Holds the top edge of a clean bench's prefilter, which users take out by hand.

- The prefilter is a stiff frame 1056 mm wide, 460 high and 17 deep, weighing 37 N. It stands in a lower rail whose lip it clears when lifted 20 mm; then its foot swings forward by 4 degrees and it drops out.
- Datum: the fan box's front sheet, and the top edge of the seated frame. The frame's front face is 19.2 mm before the sheet.
- The lift must end at 22 mm. The frame may not fall forward while seated.
- The fan box has three 5 mm holes, 33.2 mm above the datum, at the middle and 470 to each side. Their backs can be reached.
- The legs stand 1060 mm apart. Knees are in front: project 60 mm at most.
- 300 a year, indoors, wiped with ethanol.

One strip of 1.21 mm steel, laser cut and folded three times, does everything; it is then powder coated. It is 1058 mm long, which leaves 1 mm at each leg.

The roof's underside is 22 mm above the seated frame and stops the lift. From there the front wall drops 50 mm before the fan box and turns back in a lip, which ends 4.2 mm short of the frame's face. Seated, the frame still reaches about 24 mm up behind that lip, so it cannot fall forward.

The 4.2 mm gap comes from the swing. With the frame lifted 20 mm, its top is 45 mm above the lip's underside, and 45 x tan 4° = 3.1 mm, so the frame turns without jamming.

A 20 mm flange lies flat on the fan box. Its three 4 mm holes take pressed-in M4 studs that point backward, so the nuts are inside the box and away from the knees.

The part in FreeCAD (millimetres):

```python
"""Upper rail, drawn in its place on the bench.

x runs from the bench's middle, y back from the worktop's front edge, z up from the floor.
The brief's datum is at y = BOX_Y = 410 (the fan box's front sheet) and z = GRILLE_TOP = 622 (the seated frame's top edge).
"""

import FreeCAD as App
import Part
from FreeCAD import Vector

T = 1.21
LIP = 20
WIDTH, LEG_W = 1200, 70
KNEE = WIDTH / 2 - LEG_W
BOX_Y = 410
GRILLE_H = 460
WIRE_D = 4
PAD_T = 10
GRILLE_LIFT = 22
GRILLE_Y, GRILLE_Z = BOX_Y - PAD_T - 2 * WIRE_D - T, 392
GRILLE_TOP = GRILLE_Z + GRILLE_H / 2
RAIL_Z = GRILLE_TOP + GRILLE_LIFT + T

RAIL_STUDS = [Vector(x, BOX_Y - T, RAIL_Z + LIP / 2) for x in (-470, 0, 470)]


def folded(corners, length, t=T):
    """A strip folded at each corner; the metal lies to the left of the line."""
    line = [Vector(0, y, z) for y, z in corners]
    runs = [(b - a).normalize() for a, b in zip(line, line[1:])]
    left = [Vector(0, -d.z, d.y) for d in runs]
    other = [c + (m + n) * (t / (1 + m.dot(n))) for c, m, n in zip(line, left[:1] + left, left + left[-1:])]

    outside, inside = [], []
    for a, b, m, n in zip(line[1:], other[1:], left, left[1:]):
        if m.cross(n).x < 0:
            a, b = b, a
        outside.append(a)
        inside.append(b)

    section = Part.Face(Part.makePolygon(line + other[::-1] + line[:1]))
    section.translate(Vector(-length / 2, 0, 0))
    strip = section.extrude(Vector(length, 0, 0))
    for points, radius in ((outside, 2 * t), (inside, t)):
        # the long edges have their middles at x = 0
        edges = [e for e in strip.Edges if any(e.CenterOfMass.distanceToPoint(p) < 0.01 for p in points)]
        strip = strip.makeFillet(radius, edges)
    return strip


def pierce(shape, places, d):
    return shape.cut([Part.makeCylinder(d / 2, 8, p - Vector(0, 4, 0), Vector(0, 1, 0)) for p in places])


back, front, low = BOX_Y - T, BOX_Y - 50, RAIL_Z - 48
rail = folded([(back, RAIL_Z + LIP), (back, RAIL_Z), (front, RAIL_Z), (front, low), (GRILLE_Y - 4.2, low)], 2 * KNEE - 2)
rail = pierce(rail, RAIL_STUDS, 4)

result = rail
Part.show(result)
```
